The robot charges itself by driving its nose against two sprung pins. We need the block that carries its two contact strips and keeps them apart, at 29.4 V and 5 A.

Datum: front face of a steel bracket, midway between the strips; depth runs forward, x across.

- Bracket: M4 threads at x = ±30, and an opening 42 wide and 26 high in the middle.
- Strips: 10 wide, 30 high and 2 thick, with round ends, at x = ±12.5. Each has an M4 stud that runs back through the block to nuts in the opening.
- Outer cover: inner face at depth 16 and outer face at 19 in the middle, bowed back at 650 radius, with a window 48 x 42 with 7 mm corners.

The strips must not stand out past the cover, yet must be the first thing that the pins meet. They must not turn when their nuts are tightened. Dust and daily contact; 200 a year.

The block must insulate, stay true in size and take daily rubbing, so I choose acetal. At 200 a year it is milled from plate, which needs no mould: front first, then the back face.

A boss of 46 x 40 mm fills the cover's window with 1 mm all round, and its 6 mm corners follow the window's. It is 18 mm deep. Each strip lies in a pocket 1.5 mm deep and so stands 0.5 mm out of the plastic, at 18.5 mm. The pins touch metal first, and the strips still lie inside the bowed cover's face, by just over 0.2 mm at their outer edges.

The pockets are 10.4 x 30.4 mm, which leaves 0.2 mm round each strip and stops it turning under its nut. Between the strips 15 mm of gap remains.

A flange 72 mm wide and 4 mm thick takes the two M4 screws at x = ±30. It lies behind the cover, so the screw heads are hidden and clear of the boss.

CAD program (build123d, mm):

```python
"""Contact holder."""

from build123d import *

CLEAR = {3: 3.4, 4: 4.5, 5: 5.5, 6: 6.6}  # clearance holes, ISO 273
DOCK_PITCH = 60
HOLDER, HOLDER_FLANGE, CONTACT, CONTACT_PITCH, CONTACT_SINK = (46, 40, 18), (72, 4), (10, 30, 2), 25, 1.5
HOLDER_R, CONTACT_POCKET = 6, (CONTACT[1] + 0.4, CONTACT[0] + 0.4)

w, h, deep = HOLDER
with BuildPart() as holder:
    with BuildSketch():
        RectangleRounded(HOLDER_FLANGE[0], h, HOLDER_R)
        with GridLocations(DOCK_PITCH, 0, 2, 1):
            Circle(CLEAR[4] / 2, mode=Mode.SUBTRACT)
    extrude(amount=HOLDER_FLANGE[1])
    with BuildSketch():
        RectangleRounded(w, h, HOLDER_R)
    extrude(amount=deep)
    with BuildSketch(Plane.XY.offset(deep)):
        with GridLocations(CONTACT_PITCH, 0, 2, 1):
            SlotOverall(*CONTACT_POCKET, rotation=90)
    extrude(amount=-CONTACT_SINK, mode=Mode.SUBTRACT)
    with GridLocations(CONTACT_PITCH, 0, 2, 1):
        Hole(CLEAR[4] / 2)

result = holder.part
```
